This housing carries one end of a tilting rotary table's head, and holds its worm drive, air clamp and oil.

Datum: tilt axis, 125 mm above the base; z = 0 at the worm wheel, head at −z: 120 mm bearing, z −38 to −22, behind a 148 mm retaining ring; 126.5 mm wheel, entering from +z; 149.5 mm clamp pack from z 23; 150 mm piston; 152 mm cover, to z 72.

The worm lies 75 mm below, in a 42 mm bearing and holder. Its 78 mm gear meets a pinion 18.75 mm below the axis, behind a motor plate at x −93. Base screws: M10 at x ±58, z −37 and 59, with two 10 mm pins. Stop pins of 10 mm face the head at radius 84.

The bearing takes 2,750 N and the clamp 500 N m, at 4.9 bar, in coolant. Yearly: 300.

Bearing, worm and clamp have to stay in line while the clamp holds 500 N m, so one casting carries them all. It is GJL-300 iron, sand cast with the wheel and worm bores cored, then turned, milled and drilled. Bearing seat and cylinder are ground in line.

A 108 mm shoulder, 6 mm thick, backs the bearing. Behind it the bore opens to 130 mm, which lets the 126.5 mm wheel in from the clamp side, and then to 150 mm. The 10 mm ledge between these two takes the clamp's thrust. Air enters a 152 mm relief behind the cylinder, so the piston's seal never rubs over the edge of the air hole.

One straight 42 mm bore holds both the worm's bearing and its holder, which keeps them in line. The foot has four M10 threads and two reamed pin holes.

CAD program (CadQuery, mm):

```python
"""Tilt housing."""

import math
import cadquery as cq

PITCH = {3: 0.5, 4: 0.7, 5: 0.8, 6: 1, 8: 1.25, 10: 1.5, 13.16: 1.337, 18: 1.5}
TAP_DRILL = {3: 2.5, 4: 3.3, 5: 4.2, 6: 5, 8: 6.8, 10: 8.5, 13.16: 11.8, 18: 16.5}
G14 = 13.16  # pipe thread G1/4, ISO 228
EDGE = 0.5
PRESS = 0.01  # a hole in grey iron that alone holds a 10 mm pin is reamed so much undersize, and half of it for a 6 mm pin


def polar(r, angles):
    return [(r * math.cos(math.radians(a)), r * math.sin(math.radians(a))) for a in angles]


def opposed(r, angles):
    return polar(r, [a + half for half in (0, 180) for a in angles])


def top(z):
    return cq.Plane((0, 0, z), (1, 0, 0), (0, 0, 1))


def under(z):
    return cq.Plane((0, 0, z), (1, 0, 0), (0, 0, -1))


CENTRE_HEIGHT = 150
BASE_HEIGHT = 25
FOOT = BASE_HEIGHT - CENTRE_HEIGHT
FRONT = -50
RING_SEAT = -42
BEARING_BACK = -22
CLAMP_SEAT = 23
BACK = 72
GEAR_FACE = -93
GEAR_FLOOR = -68
HOLDER_FACE = 55
RING_RECESS = (125.6, RING_SEAT + 0.3, RING_SEAT + 1.5)  # for an O-ring 120 x 2
CYLINDER_END = 57.5
CAVITY = [(149, FRONT, RING_RECESS[1]), RING_RECESS, (120, RING_RECESS[2], BEARING_BACK), (108, BEARING_BACK, -16), (130, -16, CLAMP_SEAT),
          (150, CLAMP_SEAT, CYLINDER_END), (152, CYLINDER_END, BACK)]
HOUSING_HALF, HOUSING_CORNER, HOUSING_BEVEL = 93, 38, 14
DRAFT = 1.2
TILT_LIMITS, OVERRUN = (-18, 108), 3
TILT_RANGE = [TILT_LIMITS[0] - OVERRUN, TILT_LIMITS[1] + OVERRUN]
WORM_CENTRES = 75
WORM_BORE = 42
LEAD_IN = 1
HOLDER_ROOM = 61
SPUR_MODULE = 1.5
PINION_TEETH = 25
GEAR_TEETH = 50
TILT_MOTOR_Y = SPUR_MODULE * (PINION_TEETH + GEAR_TEETH) / 2 - WORM_CENTRES
TILT_GEAR_ROOMS = [(82, -WORM_CENTRES), (43, TILT_MOTOR_Y)]  # diameter and height
STRAP_D = 140
LUGS = (40, 140, 220, 320)
STOP_RADIUS, STOP_ANGLE, DOWEL_D = 84, 225, 10
STOP_GAP = 2 * math.degrees(math.asin(DOWEL_D / 2 / STOP_RADIUS))
CHAMFERS = {(150, CYLINDER_END): (2.5, 152), (152, BACK): (2, 153.5)}


def drive_face(y):
    """The face of the housing that the motor's pinion goes into: z outward, x up."""
    return cq.Plane((GEAR_FACE, y, 0), (0, 1, 0), (-1, 0, 0))


def worm_plane(x):
    """Across the worm below its wheel: z toward the holder, x toward the wheel."""
    return cq.Plane((x, -WORM_CENTRES, 0), (0, 1, 0), (1, 0, 0))


def foot_face():
    return cq.Plane((0, FOOT, 0), (1, 0, 0), (0, -1, 0))


# holes: plane, points, diameter, depth, kind, sink (diameter, depth)
CORNERS = range(45, 360, 90)
COVER_HOLES = (top(BACK), opposed(81, (-15, 15, 45, 67.5, 90, 112.5, 135)), 5, 11, "tap")
RING_HOLES = (under(RING_SEAT + 0.3), polar(67, range(0, 360, 45)), 5, 10.5, "tap")
STATOR_TAPS = (top(CLAMP_SEAT), polar(STRAP_D / 2, [a + b for a in LUGS for b in (-4.5, 4.5)]), 5, 12.5, "tap")
CAP_HOLES = (worm_plane(HOLDER_FACE), polar(26, (72, 126, -72, -126)), 4, 11, "tap")  # for the worm holder's screws
AIR_Z = 60
HOUSING_AIR = (drive_face(0), [(0, -AIR_Z)], 5, 7, "tap")
AIR_WAY = (*HOUSING_AIR[:2], 4, 20)
STOP_HOLES = (under(FRONT), polar(STOP_RADIUS, [-(STOP_ANGLE + TILT_RANGE[0] - STOP_GAP), -(STOP_ANGLE + TILT_RANGE[1] + STOP_GAP)]), DOWEL_D - PRESS, 18, "ream")
MOTOR_PLATE_HOLES = (drive_face(TILT_MOTOR_Y), [(u, v) for u in (-94, -20, 55) for v in (-58, 40)], 6, 12.5, "tap")
HOUSING_PINS = (drive_face(TILT_MOTOR_Y), [(-92, -40), (55, 20)], 6 - PRESS / 2, 13, "ream")
OIL_TAPS = (cq.Plane((HOUSING_HALF, 0, 0), (0, 1, 0), (1, 0, 0)), [(30, 0), (-25, 0)], G14, 17.5, "tap", (19, 3))  # breather, which is the filler too, and sight glass
OIL_WAYS = (*OIL_TAPS[:2], 8, 42)
HOUSING_FEET = (foot_face(), [(x, z) for x in (-58, 58) for z in (-37, 59)], 10, 19, "tap")
HOUSING_DOWELS = (foot_face(), [(-30, -37), (30, 59)], 10, 17, "ream")
SIDE_COVER_HOLES = (top(BACK), polar(95, CORNERS), 6, 12.5, "tap")

HOUSING_HOLES = [COVER_HOLES, RING_HOLES, STATOR_TAPS, CAP_HOLES, HOUSING_AIR, AIR_WAY, STOP_HOLES, OIL_TAPS, OIL_WAYS, HOUSING_FEET, HOUSING_DOWELS,
                 MOTOR_PLATE_HOLES, HOUSING_PINS, SIDE_COVER_HOLES]


def bore_outline(steps):
    """Points (r, z) along a bore, with the edges that stand out chamfered."""
    points = []
    for k, (d, a, b) in enumerate(steps):
        for z, way, other in ((a, 1, steps[k - 1:k]), (b, -1, steps[k + 1:k + 2])):
            proud = not other or other[0][0] - d > 2.5 * EDGE
            length, edge = CHAMFERS.get((round(d), z), (EDGE, d + 2 * EDGE))
            points += [(edge / 2, z), (d / 2, z + way * length)][::way] if proud else [(d / 2, z)]
    return list(dict.fromkeys(points))


def cylinders(plane, points, d, depth):
    """Round tools that go down from a plane."""
    return cq.Workplane(plane).pushPoints(points).circle(d / 2).extrude(-depth)


def drill(body, plane, points, d, depth, kind="drill", sink=(0, 0)):
    body = body.cut(cylinders(plane, points, d, depth))
    if kind == "tap":
        body = body.cut(cylinders(plane, points, TAP_DRILL[d], depth + 2 * PITCH[d]))
    if sink[0]:
        body = body.cut(cylinders(plane, points, *sink))
    return body


def raw_housing():
    """The casting, drafted both ways from z = 0, with its gear face and foot machined."""
    left, foot = GEAR_FACE - 10, FOOT - 10
    shape = (
        cq.Sketch()
        .polygon([(left, foot), (HOUSING_HALF, foot), (HOUSING_HALF, HOUSING_HALF - HOUSING_CORNER),
                  (HOUSING_HALF - HOUSING_CORNER, HOUSING_HALF), (left, HOUSING_HALF), (left, foot)])
        .vertices("not (<X or <Y)")
        .fillet(10)
    )
    body = cq.Workplane("XY").placeSketch(shape).extrude(BACK, taper=DRAFT)
    body = body.union(cq.Workplane("XY").placeSketch(shape).extrude(FRONT, taper=DRAFT))

    # bevels along the front edge, on the top and on the cut corner
    slant = math.sqrt(0.5)
    for x, y, reach in ((0, 1, HOUSING_HALF), (slant, slant, (2 * HOUSING_HALF - HOUSING_CORNER) * slant)):
        plane = cq.Plane((x * reach, y * reach, FRONT + HOUSING_BEVEL), (y, -x, 0), (x, y, -1))
        body = body.cut(cq.Workplane(plane).rect(400, 400).extrude(50))

    machined = cq.Workplane("XY").box(300, 300, 300, centered=(False, False, True)).translate((GEAR_FACE, FOOT, 0))
    return body.intersect(machined)


housing = raw_housing()

cavity = (
    cq.Workplane("XZ")
    .polyline([(0, FRONT), *bore_outline(CAVITY), (0, BACK)])
    .close()
    .revolve(360, (0, 0, 0), (0, 1, 0))
)
housing = housing.cut(cavity)

# worm bore, with a lead-in for the holder
housing = housing.cut(cq.Workplane(worm_plane(GEAR_FLOOR)).circle(WORM_BORE / 2).extrude(HOLDER_FACE - GEAR_FLOOR))
housing = housing.cut(cq.Workplane(worm_plane(HOLDER_FACE)).circle(HOLDER_ROOM / 2).extrude(95 - HOLDER_FACE))
lead_in = cq.Solid.makeCone(WORM_BORE / 2, WORM_BORE / 2 + LEAD_IN, LEAD_IN,
                            cq.Vector(HOLDER_FACE - LEAD_IN, -WORM_CENTRES, 0), cq.Vector(1, 0, 0))
housing = housing.cut(cq.Workplane(obj=lead_in))

for d, y in TILT_GEAR_ROOMS:
    housing = housing.cut(cylinders(drive_face(y), [(0, 0)], d, GEAR_FLOOR - GEAR_FACE))

for holes in HOUSING_HOLES:
    housing = drill(housing, *holes)

result = housing
```
